- Seals and holds a servo's three-wire lead where it leaves the metal case, to IP67. People tug and bend the lead.
- Datum: the case's outer end face, at the middle of the lead. Inward is positive.
- Wires: three side by side, each 1.6 mm in diameter, joined as a flat ribbon outside.
- Case: a notch 6 mm wide, from 2.0 mm below the datum to 1.4 mm above. The upper part of the wall is 2.6 mm thick, with a bay 10.6 mm wide behind it, its corners rounded to R2.1 mm. A circuit board starts at 4.4 mm.
- Cover: closes the notch from below. It has a round-ended lip, R8.52 mm about a point 10 mm inward, 0.7 mm high. A 0.6 mm sealing ring lies round the lip in a case rebate, 0.45 mm deep and out to R9.3 mm, and must run on unbroken across this part.
- Outside, at most 6 mm may project.
- 10,000 a year.

It has to squeeze into a metal notch and grip wires, so it is moulded in silicone. The mould parts through the middle of the lead, and a comb of three pins forms the wire holes.

The neck is 0.15 mm oversize at both sides, above and below, so the closed cover compresses it all round. Its underside repeats the case's rebate, which gives the sealing ring a continuous track, and is cut back for the cover's lip.

Each wire has its own 1.4 mm hole, 0.2 mm smaller than the wire. One shared slot would leave gaps between the round wires. Only the outermost 0.6 mm is a common mouth for the ribbon.

Against a tug, a collar 9.6 mm wide and 1.6 mm thick stands behind the wall, 1.8 mm past the notch on each side and 1.2 mm above it. Outside, a 7.2 × 3.8 mm flange covers the notch's sides and top, and a sleeve tapers to 4.9 mm from the wall.

The part in FreeCAD (millimetres):

```python
"""Cable boot. x = 0 is the case's end wall, z = 0 the middle of the lead.

The constants that give places in the case, such as OUTPUT_X, BOOT_INNER_END and NOTCH_ROOF, count from the servo's middle and its base.
"""

import math

import FreeCAD as App
import Part
from FreeCAD import Vector

CASE_L = 40
LOWER_SEAM = 3.3
OUTPUT_X = -10
ROOM_R = 8.55
REBATE_R = 9.3
REBATE_DEPTH = 0.45
LIP_H = 0.7
POST_X = -11.2
POST_W = 3.6
BAY_CORNER_R = 2.1
LEAD_BAY = (-17.4, POST_X - POST_W / 2, 10.6)
WIRE_D = 1.6
LEAD_Z = 5.3
BOOT_FLANGE, BOOT_FLANGE_T, BOOT_EDGE_R, BOOT_L, BOOT_MOUTH_DEPTH = (7.2, 3.8, 0.7), 0.9, 0.25, 4.9, 0.6
BOOT_SLEEVE = [(BOOT_FLANGE_T, 6.5, 3.1, 0.6), (2.9, 6.4, 3, 0.8), (BOOT_L, 5.8, 2.6, 1)]  # from the wall, width, height, corner: it bulges a little
NOTCH_W, NOTCH_ROOF, BOOT_SQUEEZE, BOOT_HOLE_D, BOOT_PITCH = 6, 6.7, 0.15, 1.4, 1.8
BOOT_COLLAR_W, BOOT_COLLAR_TOP, BOOT_INNER_END = 9.6, NOTCH_ROOF + 1.2, -15.8


def rounded_rectangle(x, width, height, radius):
    """A wire across the lead at x, width along y and height along z"""
    y, z = width / 2, height / 2
    yc, zc = y - radius, z - radius
    d = radius * math.sqrt(0.5)
    return Part.Wire([
        Part.LineSegment(Vector(x, -yc, -z), Vector(x, yc, -z)).toShape(),
        Part.Arc(Vector(x, yc, -z), Vector(x, yc + d, -zc - d), Vector(x, y, -zc)).toShape(),
        Part.LineSegment(Vector(x, y, -zc), Vector(x, y, zc)).toShape(),
        Part.Arc(Vector(x, y, zc), Vector(x, yc + d, zc + d), Vector(x, yc, z)).toShape(),
        Part.LineSegment(Vector(x, yc, z), Vector(x, -yc, z)).toShape(),
        Part.Arc(Vector(x, -yc, z), Vector(x, -yc - d, zc + d), Vector(x, -y, zc)).toShape(),
        Part.LineSegment(Vector(x, -y, zc), Vector(x, -y, -zc)).toShape(),
        Part.Arc(Vector(x, -y, -zc), Vector(x, -yc - d, -zc - d), Vector(x, -yc, -z)).toShape(),
    ])


def bay_pocket(start, end, width, height):
    box = Part.makeBox(end - start, width, height, Vector(start, -width / 2, 0))
    upright = [e for e in box.Edges if e.BoundBox.ZLength > height / 2]
    return box.makeFillet(BAY_CORNER_R, upright)


def boot_passage():
    """The lead comes in by one mouth; behind it each wire has a tight round hole of its own, which seals and grips it"""
    x, y, r = -BOOT_L, BOOT_PITCH, WIRE_D / 2
    outline = Part.Wire([
        Part.LineSegment(Vector(x, -y, -r), Vector(x, y, -r)).toShape(),
        Part.Arc(Vector(x, y, -r), Vector(x, y + r, 0), Vector(x, y, r)).toShape(),
        Part.LineSegment(Vector(x, y, r), Vector(x, -y, r)).toShape(),
        Part.Arc(Vector(x, -y, r), Vector(x, -y - r, 0), Vector(x, -y, -r)).toShape(),
    ])
    mouth = Part.Face(outline).extrude(Vector(BOOT_MOUTH_DEPTH, 0, 0))
    holes = [
        Part.makeCylinder(BOOT_HOLE_D / 2, 2 * BOOT_L, Vector(-BOOT_L, i * BOOT_PITCH, 0), Vector(1, 0, 0))
        for i in (-1, 0, 1)
    ]
    return mouth.multiFuse(holes).removeSplitter()


output, inner_end, underside = (OUTPUT_X + CASE_L / 2, 0), BOOT_INNER_END + CASE_L / 2, LOWER_SEAM - BOOT_SQUEEZE
bottom = underside - LEAD_Z

# the neck in the notch, and the collar that stands behind the wall at both sides and above
neck_w = NOTCH_W + 2 * BOOT_SQUEEZE
neck = Part.makeBox(inner_end, neck_w, NOTCH_ROOF + BOOT_SQUEEZE - underside, Vector(0, -neck_w / 2, bottom))
collar_h = BOOT_COLLAR_TOP - underside
collar = Part.makeBox(inner_end, BOOT_COLLAR_W, collar_h, Vector(0, -BOOT_COLLAR_W / 2, bottom))
collar = collar.common(bay_pocket(*LEAD_BAY, collar_h).translated(Vector(CASE_L / 2, 0, bottom)))
boot = neck.fuse(collar).removeSplitter()

# its underside carries on the case's rebate and clears the cover's lip
boot = boot.cut(Part.makeCylinder(REBATE_R, REBATE_DEPTH + BOOT_SQUEEZE, Vector(*output, bottom)))
boot = boot.cut(Part.makeCylinder(ROOM_R, LIP_H + BOOT_SQUEEZE, Vector(*output, bottom)))

flange = Part.Face(rounded_rectangle(0, *BOOT_FLANGE)).extrude(Vector(-BOOT_FLANGE_T, 0, 0))
outer_edges = [e for e in flange.Edges if e.CenterOfMass.x < -BOOT_FLANGE_T + 0.01]
flange = flange.makeFillet(BOOT_EDGE_R, outer_edges)

sleeve = Part.makeLoft([rounded_rectangle(-x, *size) for x, *size in BOOT_SLEEVE], True, False, False, 8)

boot = boot.fuse(flange).fuse(sleeve).removeSplitter()
boot = boot.cut(boot_passage()).removeSplitter()

result = boot
Part.show(result)
```
